- Holds the outer end of a mower's right sprocket shaft, standing on the track's outer beam.
- Datum: x forward from the shaft, z up from the beam's top, d inboard from the beam's outer face.
- Shaft axis at z 130. Its bearing housing, 68 mm in diameter, lies against the inner side with three M6 threads on a 56 mm circle, one straight above the shaft. It must be able to shift 0.7 mm to find the shaft.
- Tapped M8 holes: x 56 and −44, d 21. They are in a seat, an 8 mm bar welded to the beam's inner side, flush with its top, from x −53 to 71 and d 5 to 32.
- Rear idler: 136 mm in diameter, centre x −120, z −38, outer face at d 25.
- The track passes over the shaft at 97 mm radius, its horns at 75.
- Load: 700 N along x at the shaft, either way.
- Mud, stones; 500 a year.

The load lies in the plane of the beam, so an upright plate carries it edge on. I cut it from 4 mm S235, bend one foot inboard and powder coat it. It unbolts, which lets the sprocket come off.

The plate is wide at the beam and narrows to a 38 mm radius round the shaft, well inside the track's horns. A window takes out metal between its two legs.

Two M8 bolts, 100 mm apart, hold the foot. With 700 N at 130 mm height, one of them would be pulled with about 910 N if it stood in line with the plate. It stands 19 mm further in, and the foot levers on its inner edge, 11 mm beyond the bolt, so the pull can reach 910 × 30 / 11, about 2500 N. That is still little for M8. The foot is 32 mm wide at the bolts. Further back it narrows to 20 mm, because at full width it would run into the idler, whose face lies at 25.

The three housing holes are 7.5 mm for M6 screws. The housing can move 0.75 mm any way before it is tightened, so welding error in the frame doesn't load the shaft.

CAD program (CadQuery, mm):

```python
"""Stay right. Here the shaft is at x -198, z 270 and the beam's top at z 140; y is the brief's d."""

import math
import cadquery as cq

CLEAR = {3: 3.4, 4: 4.5, 5: 5.5, 6: 6.6, 8: 9, 10: 11, 12: 13}  # clearance holes
CARCASS = 16
TREAD_H = 12
PATH_H = 6
WHEEL_D = 136
AXLE_Z = TREAD_H + CARCASS + PATH_H + WHEEL_D / 2
SPROCKET_X = -198
SPROCKET_Z = 270
BEAM_H = 76
BEAM_TOP = AXLE_Z + BEAM_H / 2
STAY_T, STAY_R, STAY_FOOT_X, STAY_FOOT_W, STAY_BOLT_XS, STAY_BOLT_IN = 4, 38, (-296, -128), 32, (-142, -242), 21
STAY_WINDOW = (-258, -196, 162, 190)
SEAT_X, STAY_HEEL_W = (-251, -127), 20  # behind the seat the foot is narrow, to pass the rear idler
HOUSING_PCD = 56
HOUSING_HOLE = 7.5  # lets the housing find the shaft


def polar(radius, angle, centre=(0, 0)):
    return centre[0] + radius * math.cos(math.radians(angle)), centre[1] + radius * math.sin(math.radians(angle))


def make_stay_left():
    """Its outer face lies on y = 0, its foot on the beam's top."""
    (rear, front), knee = STAY_FOOT_X, BEAM_TOP + 4 * STAY_T
    x0, x1, z0, z1 = STAY_WINDOW
    shaft = (SPROCKET_X, SPROCKET_Z)

    # bent foot
    foot = (
        cq.Workplane("YZ", origin=(rear, 0, 0))
        .moveTo(-STAY_FOOT_W, BEAM_TOP)
        .lineTo(-2 * STAY_T, BEAM_TOP)
        .tangentArcPoint((0, BEAM_TOP + 2 * STAY_T), relative=False)
        .lineTo(0, knee)
        .lineTo(-STAY_T, knee)
        .lineTo(-STAY_T, BEAM_TOP + 2 * STAY_T)
        .tangentArcPoint((-2 * STAY_T, BEAM_TOP + STAY_T), relative=False)
        .lineTo(-STAY_FOOT_W, BEAM_TOP + STAY_T)
        .close()
        .extrude(front - rear)
    )
    heel = (
        cq.Workplane("XY", origin=(rear, -STAY_FOOT_W, BEAM_TOP))
        .box(SEAT_X[0] - rear, STAY_FOOT_W - STAY_HEEL_W, STAY_T, centered=False)
        .edges("|Z and >X and >Y")
        .fillet(4)
    )
    bolts = (
        cq.Workplane("XY", origin=(0, 0, BEAM_TOP))
        .pushPoints([(x, -STAY_BOLT_IN) for x in STAY_BOLT_XS])
        .circle(CLEAR[8] / 2)
        .extrude(STAY_T)
    )

    # upright plate with the housing's holes
    plate = (
        cq.Workplane("XZ")
        .moveTo(*polar(STAY_R, 150, shaft))
        .lineTo(rear, knee)
        .lineTo(front - 14, knee)
        .lineTo(*polar(STAY_R, 8, shaft))
        .threePointArc(polar(STAY_R, 79, shaft), polar(STAY_R, 150, shaft))
        .close()
        .pushPoints([polar(HOUSING_PCD / 2, 90 + 120 * k, shaft) for k in range(3)])
        .circle(HOUSING_HOLE / 2)
        .extrude(STAY_T)
    )
    window = (
        cq.Workplane("XZ")
        .polyline([(x0, z0), (x1, z0), (x1 - 12, z1), (x0 + 16, z1)])
        .close()
        .extrude(STAY_T)
        .edges("|Y and <Z")
        .fillet(4)
        .edges("|Y and >Z")
        .fillet(10)
    )

    return foot.cut(heel).union(plate.cut(window)).cut(bolts)


result = make_stay_left().mirror("XZ")
```
